- Insulating body of a hinged-lid chip socket. Millimetres; board top z = 0, chip centre on z, hinge toward +x.
- Board: four M3 screws on a 40 square; flux washes out below.
- Contacts: 52 a side, 0.5 pitch, 0.2 thick. Feet 13.9 to 22.9 from centre, underside z 2.1; pegs at the outer end. Roots 0.9 wide, 1.06 over barbs, at 15.5, 20.5, 18 in turn.
- Sliding seat: wings 28.64 wide, reaching 22.2; travel 1.15. Diagonal snap legs catch at z 2.3, radius 12.1. Four 3.2 springs, 9.5 from centre.
- Hinge: 2 mm shaft at x 29.7, z 8; lid knuckles y 6.6 to 11.9 both sides. Lid stops at 97°. Spring legs push rearward at x 31.3, z 4.5.
- Latch: hook 40.6 wide, pivot x −29, z 13, pulls up 67 N at x −28.3 to −27.
- −55 to 170 °C; 10,000 a year.

The base must hold 208 contacts in line at 170 °C, so it is moulded in PPS with 40% glass. It parts at z = 4, with 0.6° of draft both ways.

Each contact lies in a bed 0.2 mm wide at the floor, which opens to 0.3 mm higher up so that the strip finds its way in. The floor below is 1.4 mm thick, and the root's barbs bite 0.08 mm into each end of its slot. The underside is relieved by 0.7 mm there for washing.

Bays 0.05 mm wider on each side than the seat's wings guide it, and corner steps stop it.

The hook bears inboard of its pivot, so a level ledge would let the load push it out. The ledge is undercut by 10° and open from below, which needs no slide. A ramp above it swings the hook out on closing.

Two knuckles flank the lid's with 0.25 mm gaps, and a sloped shelf edge between them stops the lid. The corners are cored round the screw bosses to keep walls even.

CAD program (CadQuery, mm):

```python
"""Base."""

import cadquery as cq
from math import copysign, cos, radians, sin, tan

DRAFT, SHUT_OFF = 0.6, 3
HALF, END, CORNER = 26, 26.5, 3
OPEN = 97
LEADS = 52
PITCH = 0.5
ROWS = {"Inner": 15.5, "Outer": 20.5, "Middle": 18}
STRIP = 0.2
ROOT_W = 0.9
FOOT_Z = (2.1, 3.3)
PEG_X = 22.4
BASE_H, PARTING, RELIEF, STAND_OFF = 8, 4, 0.7, 0.15
NOSE_X, FRONT_X, LEDGE_Z, EAR_Y = -28.3, -26, 3, 21
RAKE = 10  # degrees by which ledge and hook are undercut, so that the load draws the hook in
BANK_END, BANK_HALF, WINDOW_HALF = 23.1, 14.4, 5
PLATEAU_HALF, PLATEAU_Z, FOOT_RIB_Z, PEG_RIB_Z = 13.6, 4.2, 2.8, 5
BED_X, BED = (13.8, 23), [(STRIP, FOOT_Z[0]), (0.26, FOOT_RIB_Z), (0.3, PEG_RIB_Z)]  # (width, z) between the ribs
SCREW_PITCH, SCREW_D, HEAD_D, HEAD_Z, BOSS_D, WEB = 40, 3.2, 5.8, 5, 5.6, 1.8  # M3 board screws
CORING_Z, CORING = 3.8, [(15.2, 15.2), (24.3, 15.2), (24.3, 21.9), (23.2, 23), (15.2, 23)]
STUD_PITCH, STUD_D, STUD_Z = 34.5, 1.8, 0.3  # one beside each screw boss, sunk in its coring
FOOT_PAD = [(5.5, 7.3), (7.3, 5.5), (13.8, 5.5), (13.8, 12.4), (12.4, 13.8), (5.5, 13.8)]
DIAMOND_X, DIAMOND_W, LEG_HOLE_X, LEG_HOLE_W = (11.6, 14.5), 4, (12.35, 14), 3
REAR_X, SLOPE_X, KNUCKLE_Y = 32.5, 28.5, (12.15, 19)
KNUCKLE_CORE_Y, KNUCKLE_CORE_Z, SHELF_CORE_Y, SHELF_CORE_Z = (13.5, 17), 5.3, (9, 11.5), 2.7
TROUGH_Z, KERB_HALF, KERB_Z, STOP_LAND = 4.3, 6.4, 5.6, 1.5
BASE_LABEL = (-7.5, 7.5, -25.4, -23.7)
BASE_MARKS = [(0, 24.5), (11, 24.5), (23.4, 23.4), (15.6, 19.5), (19.5, 15.6), (24.5, 11), (24.5, 0)]
HINGE = (29.7, 8)
KNUCKLE_R = 2.7
SHAFT_D = 2
SLIP = 0.1
SHELF_Z = HINGE[1] - (KNUCKLE_R - (REAR_X - STOP_LAND - HINGE[0]) * cos(radians(OPEN))) / sin(radians(OPEN))
SEAT_Z = 6.5
SEAT_TRAVEL = 1.15
POST_GAP = 0.15
POST_X = (12.95, 17)
BARB_Z = (1.4, 2.3)
SEAT_SPRING_AT, SEAT_SPRING_Z = 9.5, (2.3, 7)
SEAT_SPRING = {"wire": 0.3, "outer": 3.2, "active_coils": 6, "free_length": 5.8}
LID_KNUCKLE_Y = (6.6, 11.9)
LABEL_DEPTH = 0.3
MARK_D = 2.2
MARK_DEPTH = 0.05
SPRING_PLAY = 0.4
WIRE = 0.45
COIL_R = 1.6


def level(z):
    return cq.Workplane("XY", origin=(0, 0, z))


def block(x0, x1, y0, y1, z0, z1, taper=0):
    """A rectangle at z0, extruded to z1; the walls lean in by taper."""
    center = ((x0 + x1) / 2, (y0 + y1) / 2, z0)
    return cq.Workplane("XY", origin=center).rect(x1 - x0, y1 - y0).extrude(z1 - z0, taper=taper)


def square(half, z0, z1, taper=0):
    return block(-half, half, -half, half, z0, z1, taper)


def cross(end, half, z0, z1, taper=0):
    return block(-end, end, -half, half, z0, z1, taper).union(block(-half, half, -end, end, z0, z1, taper))


def spokes(x0, x1, width, start, z0, z1, taper=0):
    """Four blocks round the centre, each from x0 to x1 along its own radius."""
    return (
        level(z0)
        .polarArray((x0 + x1) / 2, start, 360, 4)
        .rect(x1 - x0, width)
        .extrude(z1 - z0, taper=taper)
    )


def pins(pitch, d, z0, z1, taper):
    """Four round pins in a square, of diameter d at z0; the walls lean in by taper."""
    height = abs(z1 - z0)
    pin = cq.Solid.makeCone(
        d / 2,
        d / 2 - height * tan(radians(taper)),
        height,
        cq.Vector(0, 0, z0),
        cq.Vector(0, 0, copysign(1, z1 - z0)),
    )
    return cq.Workplane("XY").rarray(pitch, pitch, 2, 2).eachpoint(lambda loc: pin.moved(loc))


def ledge(x):
    """The point at x of the face on which the hook bears."""
    return x, LEDGE_Z + (x - NOSE_X) * tan(radians(RAKE))


def contact_places(row=None):
    """The three tail rows take turns along each side."""
    return [
        cq.Location((0, 0, 0), (0, 0, 1), 90 * side) * cq.Location((0, (i - (LEADS - 1) / 2) * PITCH, 0))
        for side in range(4)
        for i in range(LEADS)
        if row in (None, list(ROWS)[i % 3])
    ]


def comb(span, *widths):
    """A blade over span for each contact; its section is given as (width, z) from the bottom up."""
    section = [(w / 2, z) for w, z in widths] + [(-w / 2, z) for w, z in widths[::-1]]
    blade = (
        cq.Workplane("YZ", origin=(span[0], 0, 0))
        .polyline(section)
        .close()
        .extrude(span[1] - span[0])
        .val()
    )
    return cq.Workplane("XY").newObject([blade.moved(place) for place in contact_places()])


top, kerb_x = HINGE[1] + KNUCKLE_R + 1, HINGE[0] + COIL_R + WIRE / 2

# hinge block: two knuckles, and a shelf whose sloped edge stops the open lid
hinge_profile = (
    cq.Workplane("XZ")
    .moveTo(END - 1, 0)
    .lineTo(SLOPE_X, 0)
    .lineTo(REAR_X, PARTING)
    .lineTo(HINGE[0] + KNUCKLE_R, BASE_H)
    .threePointArc((HINGE[0], HINGE[1] + KNUCKLE_R), (HINGE[0] - KNUCKLE_R, HINGE[1]))
    .lineTo(END - 1, BASE_H)
    .close()
    .extrude(HALF, both=True)
)
shelf_end = REAR_X - (REAR_X - HINGE[0] - KNUCKLE_R) * (SHELF_Z - PARTING) / (BASE_H - PARTING)
land_x = shelf_end - STOP_LAND
shelf_profile = (
    cq.Workplane("XZ")
    .polyline([
        (END - 2, SHELF_Z),
        (land_x, SHELF_Z),
        (REAR_X + 1, SHELF_Z - (REAR_X + 1 - land_x) * tan(radians(OPEN - 90))),
        (REAR_X + 1, top),
        (END - 2, top),
    ])
    .close()
    .extrude(HALF, both=True)
)
shelf = block(END - 2, REAR_X + 1, -KNUCKLE_Y[0], KNUCKLE_Y[0], top, PARTING, DRAFT).intersect(shelf_profile)
knuckle_cores = block(SLOPE_X, REAR_X + 2, *KNUCKLE_CORE_Y, 0, KNUCKLE_CORE_Z, SHUT_OFF).mirror("XZ", union=True)
shelf_cores = block(SLOPE_X, REAR_X, *SHELF_CORE_Y, 0, SHELF_CORE_Z, DRAFT).mirror("XZ", union=True)
base = (
    block(END - 2, REAR_X + 1, -KNUCKLE_Y[1], KNUCKLE_Y[1], PARTING, 0, DRAFT)
    .union(block(END - 2, REAR_X + 1, -KNUCKLE_Y[1], KNUCKLE_Y[1], PARTING, top, DRAFT))
    .intersect(hinge_profile)
    .cut(shelf)
    .cut(knuckle_cores)
    .cut(shelf_cores)
    .cut(cq.Workplane("XZ").moveTo(*HINGE).circle((SHAFT_D + SLIP) / 2).extrude(HALF + 1, both=True))
)

# kerb and trough that hold the hinge spring's legs
base = base.union(block(kerb_x, HINGE[0] + KNUCKLE_R, -KERB_HALF, KERB_HALF, TROUGH_Z, KERB_Z))
base = base.cut(block(HINGE[0], kerb_x, -LID_KNUCKLE_Y[0], LID_KNUCKLE_Y[0], SHELF_Z, TROUGH_Z))

# body; its nose between the ears has a ramp above and the hook's ledge below
plan = [
    (NOSE_X + CORNER, -HALF),
    (END - CORNER, -HALF),
    (END, -HALF + CORNER),
    (END, HALF - CORNER),
    (END - CORNER, HALF),
    (NOSE_X + CORNER, HALF),
    (NOSE_X, HALF - CORNER),
    (NOSE_X, -HALF + CORNER),
]
for z in (0, BASE_H):
    base = base.union(level(PARTING).polyline(plan).close().extrude(z - PARTING, taper=DRAFT))
base = base.cut(
    cq.Workplane("XZ")
    .polyline([(NOSE_X, PARTING), (FRONT_X, BASE_H), (NOSE_X, BASE_H)])
    .close()
    .polyline([(NOSE_X, 0), (FRONT_X, 0), ledge(FRONT_X), ledge(NOSE_X)])
    .close()
    .extrude(EAR_Y, both=True)
)

# four contact banks round a plateau; the seat comes down on the corner steps
base = (
    base.cut(cross(BANK_END, BANK_HALF, BASE_H, FOOT_RIB_Z, DRAFT))
    .union(spokes(PEG_X, BANK_END, 2 * BANK_HALF, 0, FOOT_RIB_Z, PEG_RIB_Z))
    .union(square(PLATEAU_HALF, FOOT_RIB_Z, PLATEAU_Z))
    .cut(square(POST_X[1] + POST_GAP, BASE_H, SEAT_Z - SEAT_TRAVEL, DRAFT))
    .cut(
        level(PLATEAU_Z)
        .polarArray(SEAT_SPRING_AT, 0, 360, 4)
        .circle((SEAT_SPRING["outer"] + SPRING_PLAY) / 2)
        .extrude(SEAT_SPRING_Z[0] - PLATEAU_Z)
    )
)

# underside: the corners and four pads stand on the board
pads = (
    cq.Workplane("XY")
    .polyline(FOOT_PAD)
    .close()
    .extrude(RELIEF)
    .mirror("XZ", union=True)
    .mirror("YZ", union=True)
)
base = (
    base.cut(cross(REAR_X, BANK_HALF, 0, STAND_OFF))
    .cut(cross(BANK_END, BANK_HALF, 0, RELIEF))
    .union(pads)
    .cut(square(WINDOW_HALF, PLATEAU_Z, 0, DRAFT))
    .cut(spokes(*LEG_HOLE_X, LEG_HOLE_W, 45, PLATEAU_Z, 0, DRAFT))
    .cut(spokes(*DIAMOND_X, DIAMOND_W, 45, 0, BARB_Z[1]))
)

# screw bosses, cored from below
coring = (
    cq.Workplane("XY")
    .polyline(CORING)
    .close()
    .extrude(CORING_Z, taper=DRAFT)
    .union(block(-CORING[2][0], -CORING[0][0], CORING[0][1], CORING[3][1], 0, CORING_Z, DRAFT))
    .mirror("XZ", union=True)
    .cut(pins(SCREW_PITCH, BOSS_D, 0, CORING_Z, -DRAFT))
)
flare = 2 * CORING_Z * tan(radians(DRAFT))  # the webs are thickest at the top of the coring
for length, width in ((2 * BOSS_D, WEB), (WEB, 2 * BOSS_D)):
    coring = coring.cut(
        level(CORING_Z)
        .rarray(SCREW_PITCH, SCREW_PITCH, 2, 2)
        .rect(length + flare, width + flare)
        .extrude(-CORING_Z, taper=DRAFT)
    )
base = (
    base.cut(coring)
    .union(pins(STUD_PITCH, STUD_D, CORING_Z, STUD_Z, DRAFT))
    .cut(pins(SCREW_PITCH, SCREW_D, PARTING, 0, -DRAFT))
    .cut(pins(SCREW_PITCH, SCREW_D, PARTING, HEAD_Z, -DRAFT))
    .cut(pins(SCREW_PITCH, HEAD_D, BASE_H, HEAD_Z, DRAFT))
)

# label and marks; the label takes the place of the middle mark on the -y side
marks = {(i * x, j * y) for x, y in BASE_MARKS for i in (1, -1) for j in (1, -1)}
marks -= {(0, -BASE_MARKS[0][1])}
knuckle_marks = [(HINGE[0], -sum(KNUCKLE_Y) / 2), (HINGE[0], sum(KNUCKLE_Y) / 2)]
knuckle_mark_z = HINGE[1] + KNUCKLE_R - 2 * MARK_DEPTH
base = (
    base.cut(block(*BASE_LABEL, BASE_H, BASE_H - LABEL_DEPTH))
    .cut(level(BASE_H).pushPoints(sorted(marks)).circle(MARK_D / 2).extrude(-MARK_DEPTH))
    .cut(level(knuckle_mark_z).pushPoints(knuckle_marks).circle(MARK_D / 2).extrude(top - knuckle_mark_z))
)

# each contact's foot and peg lie in a bed between two ribs, and its root in a tight slot
root = block(-ROOT_W / 2, ROOT_W / 2, -STRIP / 2, STRIP / 2, RELIEF, FOOT_Z[0]).val()
roots = [
    root.moved(place * cq.Location((x, 0, 0)))
    for row, x in ROWS.items()
    for place in contact_places(row)
]
base = base.cut(comb(BED_X, *BED)).cut(cq.Workplane("XY").newObject(roots))

result = base
```
